We need the fixed half of a robot's shoulder stop. It sits on the base's aluminium deck, 22 mm thick, directly behind the shoulder axis, which is your datum.

The arm's underside passes 20 mm above the deck. Two 8 mm steel pins hang from it to 2 mm above the deck, on a 58 mm radius, 32.3° either side of the arm's centre line. Each has a hexagon collar against the arm, 11 mm across flats and 3.5 mm high. The arm may turn 120° either way from straight ahead; a pin should meet the stop 8 to 11° later. A urethane pad, 10 mm across and 2 mm thick, goes on each struck face.

Room behind the axis is tight: a round flange ends at 47.5 mm and a cable swivel starts at 64.5 mm. The stalled drive presses with 1 kN. In a crash the pin bends at about 7 kN, and the block and its seat must outlast it. One per robot, 600 a year.

At the end of its range a pin stands 27.7° from the line through the block. A block 24 mm long, with its pads, puts the struck faces 14 mm off that line. An 8 mm pin then touches with its centre at 18 mm, which is 18.1° on a 58 mm radius, so contact comes 9.6° past the range.

The block is 12 mm wide and centred 55 mm behind the axis, which leaves 1.5 mm to the flange and 3.5 mm to the swivel. At 15 mm high it passes under the arm with 5 mm to spare, and under the pins' collars with 1.5 mm.

Two M4 screws hold it down, with their heads sunk. Alone they would see 7,000 / (2 × 8.8) = 400 MPa in shear, so a tenon 10 × 22 mm and 4 mm deep carries the blow into a pocket in the deck.

It is milled from S235 flat bar, which is cheap and strong enough here, and blackened.

The model, in build123d:

```python
"""Stop block. The origin is the middle of its seat on the deck, 55 mm behind the shoulder axis; x points away from the axis, and z up."""

from build123d import *

CLEAR = {3: 3.4, 4: 4.5, 5: 5.5, 6: 6.6}
LEAD_IN, FIT = 0.5, 0.04  # chamfer round the top and the tenon's end; the tenon's play in its pocket, taken off the tenon


def pairs(*places):
    """Each place, and its mirror image across the x axis."""
    return [(x, side * y) for x, y in places for side in (1, -1)]


BLOCK_SIZE = (12, 24, 15)
BLOCK_HOLES = pairs((0, 6))
BLOCK_SINK = 4.2
TENON = (10, 22, 4)
UP = (Align.CENTER, Align.CENTER, Align.MIN)
DOWN = (Align.CENTER, Align.CENTER, Align.MAX)


def at(places, z):
    return [(x, y, z) for x, y in places]


def drilled(d, depth):
    Cylinder(d / 2, depth, align=DOWN, mode=Mode.SUBTRACT)


def tenon_plan(play):
    with BuildSketch() as plan:
        SlotOverall(TENON[1] - play, TENON[0] - play, rotation=90)
    return plan.sketch


with BuildPart() as block:
    Box(*BLOCK_SIZE, align=UP)
    chamfer(block.faces().sort_by(Axis.Z)[-1].edges(), LEAD_IN)
    extrude(tenon_plan(FIT), amount=-TENON[2])
    chamfer(block.faces().sort_by(Axis.Z)[0].edges(), LEAD_IN)
    with Locations(*at(BLOCK_HOLES, BLOCK_SIZE[2])):
        drilled(CLEAR[4], BLOCK_SIZE[2] + TENON[2])
        drilled(8, BLOCK_SINK)

result = block.part
```
